The steel cover of a small robot stands on its frame by six small feet, fixed inside the cover's wall. Screws come from below, so none show outside.

Datum: the wall's inner face and the frame shelf's top.

- Wall: 1.5 mm steel, with a slot 14.25 x 5.25 mm for each foot, its centre 2.5 mm above the shelf.
- Shelf: 2.5 mm thick, with a 6.6 mm hole 10 mm from the wall for an M5 x 8 screw.
- At two of the six places a 4 mm dowel, pressed into the foot, enters the shelf 9 mm beside the screw, also 10 mm from the wall. These two set where the cover sits.
- A cross member ends 19.5 mm from the wall, beside one foot on each side.
- Load: 170 N upward pull at one foot, when two people lift the robot by its cover.
- All six should be interchangeable. 1,200 a year.

The foot must give thread to a short M5 screw and hold a pressed dowel, so it is 5 mm thick. Plain S235 welds to the steel wall. It is laser cut and needs no bend.

The body is 30 mm wide and reaches 19 mm in from the wall, 0.5 mm short of the cross member. A tab 14 mm wide and 1.5 mm deep fills the wall's slot and is plug welded from outside, where it can be dressed flush.

All six get the M5 thread and the reamed 4 mm hole, 9 mm apart, though only two use the dowel. That keeps one part. The holes are finished before welding, while the piece still fits a jig.

A 170 N pull at 10 mm from the wall bends the tab's 14 x 5 mm section with about 29 MPa. The inner corners are rounded to 6 mm.

The model, in CadQuery:

```python
"""Shell foot. Its holes are finished first; then its tab goes into the wall, and it is welded while screwed to a fixture with the shelf's holes.

The origin lies on the shelf's top at the screw's axis; the wall's inner face is y = 10.
"""

import cadquery as cq

WALL_T = 1.5
FOOT_L = 30
FOOT_W = 19
FOOT_T = 5
FOOT_HOLE = 10
FOOT_PIN = 9
FOOT_TAB = 14
DOWEL_D = 4

tab = cq.Workplane("XY", origin=(0, FOOT_HOLE, 0)).box(
    FOOT_TAB, WALL_T, FOOT_T, centered=(True, False, False)
)

foot = (
    cq.Workplane("XY", origin=(0, FOOT_HOLE - FOOT_W, 0))
    .box(FOOT_L, FOOT_W, FOOT_T, centered=(True, False, False))
    .edges("|Z").edges("<Y").fillet(6)
    .union(tab)
    .faces(">Z").workplane(origin=(0, 0, 0))
    .hole(5)
    .pushPoints([(FOOT_PIN, 0)])
    .hole(DOWEL_D)
)

result = foot
```
